- Carries one end of a picnic bench on the head of its leg.
- Datum: the bench's centreline where it crosses the leg's centre plane, at the planks' underside.
- Planks: three, together 254 mm wide. M8 bolts come down through them in one row, 38 mm from the leg's centre plane towards the table's middle, at 20, 66 and 106 mm either side of the centreline. Washers are 24 mm.
- Leg: a steel tube 40 mm wide with a level head, 41 to 118 mm inboard of the centreline. This part must close it. The head's edge towards the table's end has a 5 mm bevel.
- Load: 1,500 N on the bench's outer edge, 127 mm outboard.
- The welded frame may be up to 6 mm long or short over its two ends; wet planks swell.
- Knees pass both ends. Outdoors.
- 800 a year, for all four corners.

The load hangs 168 mm beyond the leg, a moment of 252 Nm. A flat 80 x 5 mm strip would see over 700 MPa, so the part needs depth.

I fold S235 plate, 5 mm thick, into an angle. The 50 mm web brings the stress down to 76 MPa, against a yield of 235. It lies on the leg's outer side. From there the flange must cover the leg and reach past the washers, 75 mm from the heel, so it is 80 mm wide. It also closes the tube. The fold's 5 mm inside radius clears the leg's bevel.

Bolt holes are slots, 14 x 10 mm, laser cut before folding. They give 3 mm each way along the table, hence 6 mm over two ends, and 1 mm each way for swelling.

The part is 250 mm long, 2 mm short of each bench edge. The web's ends slope back 34 mm for the knees. It is symmetrical, so one piece fits every corner.

The part in CadQuery (millimetres):

```python
"""Seat bearer, drawn upside down: the planks lie against z = 0 and the web points to +z.

The origin is at the heel, 25 mm from the brief's datum towards the table's end; +x points to the table's middle.
"""

import math

import cadquery as cq

FRAME_X = 660  # middle of each end frame
PLANK_W = 82
BENCH_PLANKS = 3
PLANK_GAP = 4  # drains the rain and lets the wood swell
PLANK_PITCH = PLANK_W + PLANK_GAP
TUBE_W = 40
FLANGE, WEB, ANGLE_T, BEARER_TRIM = 80, 50, 5, 40
FOLD_R, CORNER_R = 5, 5  # inside the fold, and on the free corners
SEAT_BEARER_L = 250
HEEL_R = FOLD_R + ANGLE_T
HEEL_X = FRAME_X + TUBE_W / 2 + ANGLE_T
BOLT_X = 622
BOLT_PITCH = 40
SLOT_L, SLOT_W = 14, 10  # take up 6 mm either way in the welded frame's length, and the planks' swelling


def row(count, pitch):
    """Places at an even pitch, centred on zero."""
    return [(i - (count - 1) / 2) * pitch for i in range(count)]


def bolt_row(planks):
    """Places of the bolts across a bench."""
    return [y + dy for y in row(planks, PLANK_PITCH) for dy in row(2, BOLT_PITCH)]


length = SEAT_BEARER_L
planks = BENCH_PLANKS

angle = (
    cq.Workplane("XZ")
    .moveTo(FLANGE, 0)
    .lineTo(FLANGE, ANGLE_T)
    .lineTo(HEEL_R, ANGLE_T)
    .tangentArcPoint((ANGLE_T, HEEL_R), relative=False)
    .lineTo(ANGLE_T, WEB)
    .lineTo(0, WEB)
    .lineTo(0, HEEL_R)
    .tangentArcPoint((HEEL_R, 0), relative=False)
    .close()
    .extrude(length / 2, both=True)
)

# the web's ends are cut back, clear of knees
half_top = length / 2 - (WEB - HEEL_R) * math.tan(math.radians(BEARER_TRIM))
outline = (
    cq.Workplane("YZ")
    .polyline([
        (-length / 2, 0),
        (length / 2, 0),
        (length / 2, HEEL_R),
        (half_top, WEB),
        (-half_top, WEB),
        (-length / 2, HEEL_R),
    ])
    .close()
    .extrude(FLANGE)
)
angle = angle.intersect(outline)
angle = angle.edges("(|Z and >X) or (|X and >Z)").fillet(CORNER_R)

slots = (
    cq.Workplane("XY")
    .pushPoints([(HEEL_X - BOLT_X, y) for y in bolt_row(planks)])
    .slot2D(SLOT_L, SLOT_W)
    .extrude(ANGLE_T)
)

result = angle.cut(slots)
```
